- Hinges one link of a tire gripper to a square post.
- The post's face is flat over 60 mm of width.
- The link is 38 mm wide along the pin and 25 mm deep, and ends 15 mm past the pin. Its bush is 40 mm long.
- The pin is 12 mm thick and made to hold 54 mm between its head and clip.
- The link swings from 9° to 56° off the post's length.
- With the gripper closed, the edges of a finger pass 16.4 mm outside the pin's axis.
- The link pushes with up to 5.4 kN.
- Indoor use among rubber dust.
- The plants built in a year take 360.

A short piece of channel is already a fork: two legs and a back to weld to the post. S355 channel, 54 mm wide with 6.35 mm walls, fits the pin's length and the post's face. It leaves 41.3 mm between the legs for the 40 mm bush.

The pin sits 27 mm from the post. The link's corner swings at 19.7 mm from the pin, and the channel's back is 20.6 mm away, so the link turns freely.

The legs are 41.3 mm high and end 14.3 mm past the pin. That leaves 2 mm to the closed finger.

The pin presses each leg with 5.4 kN / (2 x 12 x 6.35) = 35 MPa. Pieces are sawn 50 mm long, and both holes are reamed in line after welding.

CAD program (CadQuery, mm):

```python
"""Fork."""

import cadquery as cq

T6 = 6.35
FINGER = dict(w=53.975, h=50.8, wall=T6)
FINGER_PIN = 27
FORK = {**FINGER, "h": 41.275}
FORK_L = 50
PIN_D = 12


def section(s):
    """A stock section on the YZ plane, w along Y and h along Z."""
    y, z, wall = s["w"] / 2, s["h"], s["wall"]
    return (
        cq.Workplane("YZ")
        .polyline([
            (-y, 0), (y, 0), (y, z), (y - wall, z),
            (y - wall, wall), (wall - y, wall), (wall - y, z), (-y, z),
        ])
        .close()
    )


fork = section(FORK).extrude(FORK_L / 2, both=True)
pin = cq.Workplane("XZ").center(0, FINGER_PIN).circle(PIN_D / 2).extrude(FORK["w"], both=True)

result = fork.cut(pin)
```
